- Holds the fixed end of a cable harness that winds and unwinds as a robot turns on its base.
- Datum: the robot's vertical axis, and the underside of the base's deck. x points outward; depth counts down from the deck.
- Deck: a flat pad 36 × 56 mm centred at x = 108, with two M6 threads at x = 105, y = ±16.
- Harness: 32 mm thick. It runs along y at x = 100, 49 mm down.
- Its bought clip has a flat side 18.8 mm outward of the harness's centre, and an M5 screw 24 mm below the deck.
- The base's wall stands at x = 145.
- Load: weight and spring of the harness, estimated at 50 N in any direction.
- Dry, greasy interior.
- Quantity: 400 a year.

The clip needs an upright face at x = 118.8, hung from a level pad. An angle with one bend gives both, so I laser-cut a blank from 2.66 mm mild steel, fold it once and zinc-plate it.

The foot is 28 mm deep and 50 mm wide, which takes the two 6.6 mm holes at 32 mm pitch. The leg reaches 34 mm down and leaves 7 mm of steel below the clip's 5.5 mm hole. Its outer face is at x = 121.5, so the clip's nut fits before the wall at 145. The inside bend radius of 3 mm starts clear of the M6 heads.

A 50 N pull at the harness, 49 mm below the deck, bends the foot at its screw holes with 2.45 Nm: 2450 / (36.8 × 2.66² / 6) = 56 MPa. Mild steel has ample margin.

CAD program (OpenSCAD, mm):

```openscad
/* Harness bracket. Hangs under the deck and keeps the fixed end of the coil that takes up the turns of J1, the robot's vertical axis.
The solid is drawn upside down: its z = 0 is the underside of the deck, and z counts down from there. DECK_Z and LOOP_Z count up from the floor. */

$fn = 96;
eps = 0.01;

DECK_Z = 154;  // underside of the drum's top
CLEAR_M5 = 5.5;
CLEAR_M6 = 6.6;
BRACKET_T = 2.66;
BRACKET_BEND = 3;
HARNESS_D = 32;
LOOP_R = 100;
LOOP_Z = 105;
CLIP_LINER = 1.8;
CLIP_BAND = 1;
CLIP_LEG = 9;

// From a clip's screw to the middle of what it holds: along its legs, and above them.
function clip_size(d) = [d / 2 + CLIP_LEG, d / 2 + CLIP_LINER + CLIP_BAND];

// An angle that bears a cable clip. Its foot lies on z = 0, and its leg rises along z.
t = BRACKET_T;
face = LOOP_R + clip_size(HARNESS_D)[1] + t;  // x of the leg's outer side
foot = 28;
leg = 34;
width = 50;
spots = [[105, -16], [105, 16]];
clip = [0, DECK_Z - LOOP_Z - clip_size(HARNESS_D)[0]];  // y, z of the clip's screw

// Points of the bend, from angle a0 to a1.
function bend(r, a0, a1, steps = $fn / 4) = [
    for (i = [0 : steps])
        let (a = a0 + (a1 - a0) * i / steps)
        [face - t - BRACKET_BEND + r * cos(a), t + BRACKET_BEND + r * sin(a)]
];

module section() {
    polygon(concat(
        [[face - foot, 0]],
        bend(BRACKET_BEND + t, -90, 0),
        [[face, leg], [face - t, leg]],
        bend(BRACKET_BEND, 0, -90),
        [[face - foot, t]]
    ));
}

difference() {
    rotate([90, 0, 0])
        linear_extrude(height = width, center = true)
            section();

    // deck screws
    for (spot = spots)
        translate([spot[0], spot[1], -eps])
            cylinder(d = CLEAR_M6, h = t + 2 * eps);

    // clip's screw
    translate([face - t - eps, clip[0], clip[1]])
        rotate([0, 90, 0])
            cylinder(d = CLEAR_M5, h = t + 2 * eps);
}
```
